- Slow shaft of a toy gearbox, which also holds a slipping clutch together; 6.8 rpm.
- Datum: the shaft's front end. All distances run to the rear, in mm.
- Bearings: a 2.15 bore round the first 2, and the clutch ring's journal, centred at 22.
- A crown gear, bore 2.15, runs free on it up to 11.8.
- The clutch spring, 5.6 outside and 4.2 inside, must be stopped at 12.7 and pushes forward with 16 to 20 N.
- A gear wheel, bore 2.15, slides and turns on it, centred at 17.2. Its teeth push sideways with up to 25.5 N.
- The clutch ring is pressed on from 19.7; its 1.98 hole ends at 24.9. It passes the torque on by itself.
- 200,000 a year, greased, indoors.

The spring pushes the shaft forward and the ring backward. If the shaft itself carries the spring's stop, this force closes inside it and never rubs on the case. So the shaft gets a collar, 5.2 mm across and 0.7 mm thick, that ends at 12.7 mm. It also leaves 0.2 mm to the crown gear.

A separate clip would need a groove and one more part. Cold heading upsets the collar from 2 mm wire in two blows and wastes nothing, which suits 200,000 a year. One blow is too few: the collar takes up 4.7 mm of wire, or 2.4 diameters, and beyond about 2.25 the wire buckles. C10C is soft enough for that.

It is also strong enough. Between bearings 21 mm apart, the 25.5 N bend it with about 94 N mm, or 32 × 94 / (π × 2³) = 120 MPa.

The shaft is 24.9 mm long and meets the floor of the ring's hole, so pressing it home sets the spring's length without a gauge. It is knurled under the ring. Both ends are chamfered, and nickel keeps off rust.

The part in FreeCAD (millimetres):

```python
"""Cam shaft, along Z, which points to the rear.

Its front end, the brief's datum, lies at Z = -16.6. The knurl is drawn plain.
"""

import FreeCAD as App
import Part
from FreeCAD import Vector

CAM_Y = 6.3
CAM = 3
SHAFT_D = 2
COLLAR_Y = -4.6
COLLAR_D = 5.2
COLLAR = 0.7
RING_FLOOR = 1
CAM_SHAFT_FRONT = -16.6
CAM_SHAFT_REAR = CAM_Y + CAM - RING_FLOOR


def shaft_section(d, first, last, steps=()):
    return [(0, first), (d / 2 - 0.2, first), (d / 2, first + 0.3), *steps, (d / 2, last - 0.3), (d / 2 - 0.2, last), (0, last)]


def collar(d, start, length):
    return [(SHAFT_D / 2, start), (d / 2, start), (d / 2, start + length), (SHAFT_D / 2, start + length)]


CAM_SHAFT = shaft_section(SHAFT_D, CAM_SHAFT_FRONT, CAM_SHAFT_REAR, collar(COLLAR_D, COLLAR_Y, COLLAR))

points = [Vector(r, 0, z) for r, z in CAM_SHAFT]
section = Part.Face(Part.makePolygon(points + points[:1]))

result = section.revolve(Vector(0, 0, 0), Vector(0, 0, 1), 360)
Part.show(result)
```
